- Closes the underside of a drone's motor pod and cools the speed controller inside. Six per drone, 1,200 a year.
- Datum: the pod's centre, x along the arm and away from the body.
- Pod: 72 mm round, with four blind M3 threads at radius 32, at 60, 120, 240 and 300 degrees.
- Controller: bonded to the inner face over 47 x 36 mm, from x = -20 to 27. It takes 640 W in hover; at an assumed loss of 3 %, about 20 W must leave through the cover.
- The outer face points down, in the wake of the propeller above.
- On four of the six pods a spray lance's bracket sits on the outer face, over 19 x 37.4 mm, with M3 screws at (0, ±14.2). Lance, nozzle and bracket weigh about 60 g, centred 120 mm out; at 2 g that is 0.14 N m.
- Spray mist and rinsing water.

The cover is a lid, a heat sink and a mounting in one, so I mill it from 6061-T6, which conducts heat well, and anodise it against the spray. It is a 72 mm disc, 5 mm thick.

Four grooves, 5.4 mm wide and 3 mm deep, run right across the outer face. Their sides add about 1,550 mm² to a face of 4,070 mm², or 38 %. Two millimetres of metal remain under them to spread the heat from the controller. Open ends let rinsing water run out.

The grooves are placed round the screws. The lance's two threads fall in the middle of ribs 6.1 mm wide, where M3 gets the full 5 mm of depth. The four cover screws lie outside the last grooves, so their heads bear on solid metal. All six covers have the lance's threads, which keeps one part in stock. The controller's temperature in hover is still to be measured.

The part in FreeCAD (millimetres):

```python
"""Pod cover. Its fins, on z = 0, cool the speed controller."""

import math
import FreeCAD as App
import Part
from FreeCAD import Vector

M3_CLEAR = 3.4
POD_D = 72
POD_SCREW_R = 32
POD_SCREW_ANGLES = (60, 120, 240, 300)
COVER_T, FIN_Y, FIN_GAP, FIN_DEEP = 5, (-20, -8.5, 8.5, 20), 5.4, 3
FEED_EAR_Y = 14.2


def sin(a):
    return math.sin(math.radians(a))


def cos(a):
    return math.cos(math.radians(a))


def polar(r, a):
    """The point at r along the direction a."""
    return Vector(r * cos(a), r * sin(a), 0)


def block(x, y, z):
    """A box between the given limits."""
    return Part.makeBox(x[1] - x[0], y[1] - y[0], z[1] - z[0], Vector(x[0], y[0], z[0]))


def pod_screws():
    return [polar(POD_SCREW_R, a) for a in POD_SCREW_ANGLES]


cover = Part.makeCylinder(POD_D / 2, COVER_T)
for y in FIN_Y:
    cover = cover.cut(block((-POD_D, POD_D), (y - FIN_GAP / 2, y + FIN_GAP / 2), (0, FIN_DEEP)))
for at in pod_screws():
    cover = cover.cut(Part.makeCylinder(M3_CLEAR / 2, COVER_T, at))
for s in (1, -1):
    cover = cover.cut(Part.makeCylinder(3 / 2, COVER_T, Vector(0, s * FEED_EAR_Y, 0)))

result = cover.removeSplitter()
Part.show(result)
```
